Please join a drone's leg to its skid. Datum: the skid's axis below the leg, z up along the leg's own axis, x square to it and outward.

The skid is a carbon tube, 15 mm outside, that runs through along y. It has no holes, and must be held so that it can be set and later replaced. The leg is a carbon tube, 22 × 20, that starts at z = 25 and stays on the fitting for good. It has a 3.2 mm hole in its outer wall at z = 40.

The leg leans 22° from vertical. In a hard, level landing the ground pushes straight up with 930 N through the skid. The ground lies 17 mm below the skid's axis. Grass, mud and water are normal. We need 400 a year.

Two tubes meet at right angles: one is clamped, the other glued. The skid passes through a 15.05 mm bore, 22 mm long at its middle. A 1.2 mm slit opens inboard into a lug, where an M3 screw draws it shut. The skid needs no hole, so it keeps its full strength where it bends most.

The leg slides over a 19.9 mm spigot, 30 mm long, which leaves 0.05 mm a side for epoxy. An M3 thread at z = 40 takes a screw through the leg's wall, which sets its angle while the glue cures.

At the spigot's foot the landing brings 930 N × sin 22° × 25 mm = 8.7 N m, or 17 MPa. So the inside is bored out to 15 mm to save weight, down to z = 12, which leaves 4.5 mm of metal above the skid.

The foot is rounded to 10 mm radius, 7 mm clear of the ground, and the lug's lower corner is 5 mm clear. The part is milled from 6061 and anodised against mud and water.

The model, in build123d:

```python
"""Tee."""

from build123d import *

M3_CLEAR = 3.4
LEAD_IN = 0.5
GLUE_GAP = 0.1
SLIT = 1.2
CLAMP_PLAY = 0.05
LUG_W = 12
SKID_D = 15
LEG_D = 22
LEG_BORE = 20
TEE_R, TEE_H, TEE_SPIGOT, TEE_SCREW_Z = 10, 25, 30, 40
TEE_BORE, TEE_BORE_Z, TEE_LUG, TEE_LUG_H, TEE_PINCH, TEE_BLEND, TEE_UNDER_R = 15, 12, -19, 10, -15, 8.2, 5.2


def turned(points, axis=Axis.Z):
    """A solid of revolution from (radius, place along the axis)."""
    with BuildPart() as solid:
        with BuildSketch(Plane.XZ):
            Polygon(*(p if axis == Axis.Z else p[::-1] for p in points), align=None)
        revolve(axis=axis)
    return solid.part


def bores(plane, places, d, depth, mode=Mode.SUBTRACT):
    """Round holes or bosses that start on a plane and run along its normal."""
    for x, y in places:
        add(Solid.make_cylinder(d / 2, abs(depth), Plane(plane.from_local_coords((x, y, min(depth, 0))), plane.x_dir, plane.z_dir)), mode=mode)


def level(z):
    return Plane.XY.offset(z)


def across(x):
    return Plane.YZ.offset(x)


def lugged(d, reach, blend):
    """A round section with a pinch lug toward -x."""
    with BuildSketch() as section:
        Circle(d / 2)
        Rectangle(abs(reach), LUG_W, align=(Align.MAX, Align.CENTER))
        fillet(section.vertices().filter_by(lambda v: abs(abs(v.Y) - LUG_W / 2) < 0.01 and v.X > 0.01 - abs(reach)), blend)
    return section.sketch


def tee_section():
    return lugged(LEG_D, TEE_LUG, TEE_BLEND)


def tee_side():
    """Seen along the skid: a round foot that widens into the leg, with the pinch lug inboard."""
    with BuildSketch() as side:
        with BuildLine():
            CenterArc((0, 0), TEE_R, 180, 180)
            Polyline((TEE_R, 0), (LEG_D / 2 + 1, TEE_H), (LEG_D / 2 + 1, TEE_H + TEE_SPIGOT), (TEE_LUG - 1, TEE_H + TEE_SPIGOT), (TEE_LUG - 1, 0), (-TEE_R, 0))
        make_face()
        with Locations((TEE_LUG - 1, 0)):
            Rectangle(1 - TEE_LUG, TEE_LUG_H, align=(Align.MIN, Align.CENTER))
        fillet(side.vertices().filter_by(lambda v: abs(v.Y + TEE_LUG_H / 2) < 0.01 and v.X > -TEE_R), TEE_UNDER_R)
    return side.sketch


top, spigot = TEE_H + TEE_SPIGOT, (LEG_BORE - GLUE_GAP) / 2
with BuildPart() as tee:
    extrude(level(TEE_LUG_H / 2) * tee_section(), -TEE_LUG_H / 2 - TEE_R)
    add(turned([(0, 0), (LEG_D / 2, 0), (LEG_D / 2, TEE_H), (spigot, TEE_H), (spigot, top - LEAD_IN), (spigot - LEAD_IN, top), (0, top)]))
    extrude(Plane.XZ * tee_side(), LEG_D, both=True, mode=Mode.INTERSECT)
    bores(level(top), [(0, 0)], TEE_BORE, TEE_BORE_Z - top)
    bores(Plane.XZ.offset(-LEG_D), [(0, 0)], SKID_D + CLAMP_PLAY, 2 * LEG_D)
    Box(2 * LEG_D, 2 * LEG_D, SLIT, align=(Align.MAX, Align.CENTER, Align.CENTER), mode=Mode.SUBTRACT)
    bores(level(0), [(TEE_PINCH, 0)], M3_CLEAR, TEE_LUG_H)
    bores(level(0), [(TEE_PINCH, 0)], 3, -TEE_LUG_H)
    bores(across(0), [(0, TEE_SCREW_Z)], 3, LEG_D)

result = tee.part
```
